An electrician swings this lever through 160° to open or close a panel switch, pushing a ball knob of 32 mm diameter whose centre is 155 mm from the pivot. The pivot, our datum, has a square of 10.9 mm, 3.8 mm long, its corners rounded to 15 mm across. An M8 stop screw goes through the lever 24 mm from the pivot, 20° off its centre line, and a 4 mm rivet, 30 mm along and 3 mm to the other side, ties on a cover plate. The hand may lean on either stop with 300 N, and will sometimes push sideways too. The knob is moulded on and must neither turn nor pull off. Indoor use; 3,000 a year.

Pushed in its own plane, a flat lever is very stiff: 300 N on a 132 mm arm bends the 34 mm wide part, less the stop screw's hole, to about 80 MPa. So 4 mm plate is enough, pierced, embossed and blanked, then zinc plated. S355 suits the small square hole and the tapped stop hole, where the load is concentrated.

Sideways the plate is weak, and an embossed rib, 60 mm long and 1.5 mm high, stiffens the free length. It costs no extra piece.

The outline is widest beside the stop screw, where the bending is greatest, and narrows to 22 mm at the knob. A tang 16 mm wide at its end runs 8 mm past the knob's centre. Its flat sides keep the knob from turning, and the plastic fills a 5 mm hole through it, so the knob can't pull off. The square hole is 11 mm, a close fit on the pivot.

The part in build123d (millimetres):

```python
"""Handle."""

from math import cos, radians, sin
from build123d import *

PLATE_T = 4
RIVET_HOLE = 4.2
STOP_R = 24
STOP_ANGLE = 20
STOP_D = 8
SQUARE = 11
HANDLE_R = 155
HANDLE_EYE = 24
HANDLE_W = 34
HANDLE_NECK = 22
HANDLE_RIVET = (30, -3)
RIB_AT, RIB_L, RIB_W, RIB_H = 86, 60, 5.5, 1.5
KNOB_D = 32
TANG_W, TANG_END, TANG_HOLE = 16, HANDLE_R + 8, 5


def polar(r, angle):
    return Vector(r * cos(radians(angle)), r * sin(radians(angle)))


def handle_part(corners, radii, thickness, seat, stop_hole):
    """A plate that sits on the spindle and takes the rivet and the stop screw."""
    with BuildPart() as plate:
        with BuildSketch():
            with BuildLine():
                FilletPolyline(*corners, radius=radii, close=True)
            make_face()
            add(seat, mode=Mode.SUBTRACT)
        extrude(amount=thickness)
        for at, d in ((HANDLE_RIVET, RIVET_HOLE), (polar(STOP_R, STOP_ANGLE), stop_hole)):
            with Locations(at):
                Hole(d / 2)
    return plate.part


def handle_blank(stop_hole):
    e = HANDLE_EYE / 2
    half = [(-e, e - 1), (STOP_R, HANDLE_W / 2), (HANDLE_R - KNOB_D / 2, HANDLE_NECK / 2), (TANG_END, TANG_W / 2)]
    radii = (e, 40, 20, 5)
    plate = handle_part([(x, -y) for x, y in half] + half[::-1], radii + radii[::-1], PLATE_T, RectangleRounded(SQUARE, SQUARE, 0.5), stop_hole)
    with BuildPart() as blank:
        add(plate)
        with Locations((HANDLE_R, 0)):  # keys the knob
            Hole(TANG_HOLE / 2)
    return blank.part


blank = handle_blank(STOP_D)  # tapped M8
with BuildPart() as handle:
    add(blank)
    for z, mode in ((PLATE_T, Mode.ADD), (0, Mode.SUBTRACT)):  # embossed rib
        with BuildSketch(Plane.XY.offset(z)), Locations((RIB_AT, 0)):
            SlotOverall(RIB_L + 2 * RIB_H, RIB_W + 2 * RIB_H)
        extrude(amount=RIB_H, taper=45, mode=mode)

result = handle.part
```
